A driver's platform folds up by 90° behind a tug. This part hinges its right side and lets it be locked when stowed. Datum: the hinge axis; x forward, z up, in mm, platform down.
1. The hinge is a fixed sleeve of 16 mm.
2. The platform's rib offers two M8 screws at (-145, -34) and (-78, -34). The deck's underside is at z -20, and its front edge slants beside this part, at x -49 or further back.
3. A spring plunger is fixed to the tug at (-14, -40). Its 5 mm pin presses on this part's side all the time, and must drop in only when the platform is stowed.
4. The driver can put 1,060 N on this hinge.
5. Floor at z -108; keep 40 clear.
6. Damp, wiped daily. 60 a year.

The hinge lies above the deck and the screws below it, so the arm runs under the deck and rises in front of its edge like a gooseneck. It is one flat plate, 8 mm S235, laser-cut and zinc-plated, with M8 threads cut straight into it.

The arm is 24 mm high under the deck. At the front screw hole the hinge load bends it with 1,060 × 78 = 83 N m. With the hole taken off, the section modulus is 740 mm³ and the stress 112 MPa.

The plunger's pin needs a surface to ride on through the whole fold. I add a quadrant of 51 mm radius about the hinge, in the same plate, reaching past the pin's path at both ends. The pin runs 42.4 mm from the axis. Its 5.5 mm hole sits at (40, -14), which comes round to the plunger after exactly 90°.

The part in build123d (millimetres):

```python
"""Catch arm. The right arm: the plunger rides on its quadrant, and drops into the hole when the platform is stowed.
Here z is measured from the floor, so the hinge axis lies at z = 108."""

import math
from build123d import *

HINGE = (0, 108)
ARM_T = 8
FOLD = 90
HINGE_SLEEVE = (16, 10, 24, 2, 8)
CATCH = (-14, 68)
CATCH_PIN = 5
QUADRANT = (51, 225, 352)
DECK_TOP = 94
DECK_T = 6
ARM_SCREWS = [(-145, 74), (-78, 74)]


def polar(r, angle, centre=(0, 0)):
    return centre[0] + r * math.cos(math.radians(angle)), centre[1] + r * math.sin(math.radians(angle))


def bearing(start, end):
    """The angle of the line from start to end."""
    return math.degrees(math.atan2(end[1] - start[1], end[0] - start[0]))


def outline(points):
    """A polygon; a third number rounds that corner."""
    with BuildSketch(mode=Mode.PRIVATE) as sketch:
        Polygon(*[p[:2] for p in points], align=None)
        for p in points:
            if len(p) > 2:
                fillet(sketch.vertices().sort_by_distance((p[0], p[1], 0))[0], p[2])
    face = sketch.face()
    return face if face.normal_at().Z > 0 else -face


def holes(spots, d):
    """Round holes in the open sketch."""
    with Locations(*spots):
        Circle(d / 2, mode=Mode.SUBTRACT)


def make_arm():
    (x, z), top = HINGE, DECK_TOP - DECK_T - 2
    with BuildPart() as part:
        with BuildSketch(Plane.XZ):
            add(outline([(-158, 62, 6), (-36, 62, 15), (-14, z - 15, 8), (x + 15, z - 15, 14), (x + 15, z + 15, 14), (-26, z + 15, 22), (-46, top, 8), (-158, top, 6)]))
            holes([HINGE], HINGE_SLEEVE[0] + 0.1)
            holes(ARM_SCREWS, 8)
        extrude(amount=ARM_T / 2, both=True)
    return part.part


r, first, last = QUADRANT
with BuildPart() as part:
    add(make_arm())
    with BuildSketch(Plane.XZ):
        add(outline([HINGE] + [polar(2 * r, a, HINGE) for a in (first, (first + last) / 2, last)]))
        with Locations(HINGE):
            Circle(r, mode=Mode.INTERSECT)
            Circle(HINGE_SLEEVE[0] / 2 + 2, mode=Mode.SUBTRACT)
        fillet(vertices().sort_by(Axis.X)[-1], 4)
        holes([polar(math.dist(HINGE, CATCH), bearing(HINGE, CATCH) + FOLD, HINGE)], CATCH_PIN + 0.5)
    extrude(amount=ARM_T / 2, both=True)

result = part.part
```
